A grocery bag stands on four aluminium cross rods, but it is longer than the rack that they form. We need a pair of supports on top of the rods that reach toward both ends of the bag. One part, used left and right: 80 a year.

Coordinates in mm: x from the cart's centre line, y rearward from the drive axle, z from the rods' tops.

- Rods: 10 in diameter, at y −305, −245, −185 and −125, free between x ±119.
- Bag's underside: z 10. Its half width is 35 at y −424, 117 from y −300 to −120, and 60 at y 5, before its corners are rounded at R40. Nothing may show beyond it.
- Load: 20 kg of groceries, spread by a stiff board in the bag.

It is used indoors, and wiped clean.

A round rod 10 mm thick fills the height between rack and bag exactly, has no sharp edges along its length and wipes clean. Cut square, its ends would have sharp rims that can chafe the bag and scratch a hand that wipes the rack, so both are rounded to R1 before the runner is welded on. I use 6061-T6, which can be welded to the aluminium rods, bent cold in one plane at R50, five times its diameter.

The middle runs straight across all four rods, at x 80. The ends turn inward with the bag's sides, by 30° in front and 25° behind, and reach y −409 and −14. There the bag is still wider than the runners. Because the piece is flat and round, turning it over gives the other hand.

The rear end overhangs most. About 28% of the load lies behind the last rod, so 28 N per runner at some 60 mm: 1,700 N mm / 98 mm³ = 17 MPa.

CAD program (build123d, mm):

```python
"""Rack runner. Lies across the rack's rods, and follows one side of the bag.

Drawn for the side where x is positive. The origin lies in line with the axis of its straight middle, at the brief's x 80, y 0, z 5.
"""

import math
from build123d import *

SIDES = (-1, 1)


def sin(degrees):
    return math.sin(math.radians(degrees))


def cos(degrees):
    return math.cos(math.radians(degrees))


ROD_D = 10
RUNNER_Y = (-322, -105)
RUNNER_END = 100
RUNNER_BENDS = (30, 25)
RUNNER_R = 50
RUNNER_END_R = 1  # rounds the rims of both ends, for the bag and the hand that wipes


def runner_path():
    ends = [(-RUNNER_END * sin(angle), y + way * RUNNER_END * cos(angle), 0) for y, way, angle in zip(RUNNER_Y, SIDES, RUNNER_BENDS)]
    return [ends[0], *[(0, y, 0) for y in RUNNER_Y], ends[1]]


corners = runner_path()
with BuildPart() as runner:
    with BuildLine() as path:
        FilletPolyline(*corners, radius=RUNNER_R)
    with BuildSketch(Plane(corners[0], z_dir=Vector(corners[1]) - Vector(corners[0]))):
        Circle(ROD_D / 2)
    sweep(path=path.wire())
    fillet([edge for end in runner.faces().filter_by(GeomType.PLANE) for edge in end.edges()], RUNNER_END_R)

result = runner.part
```
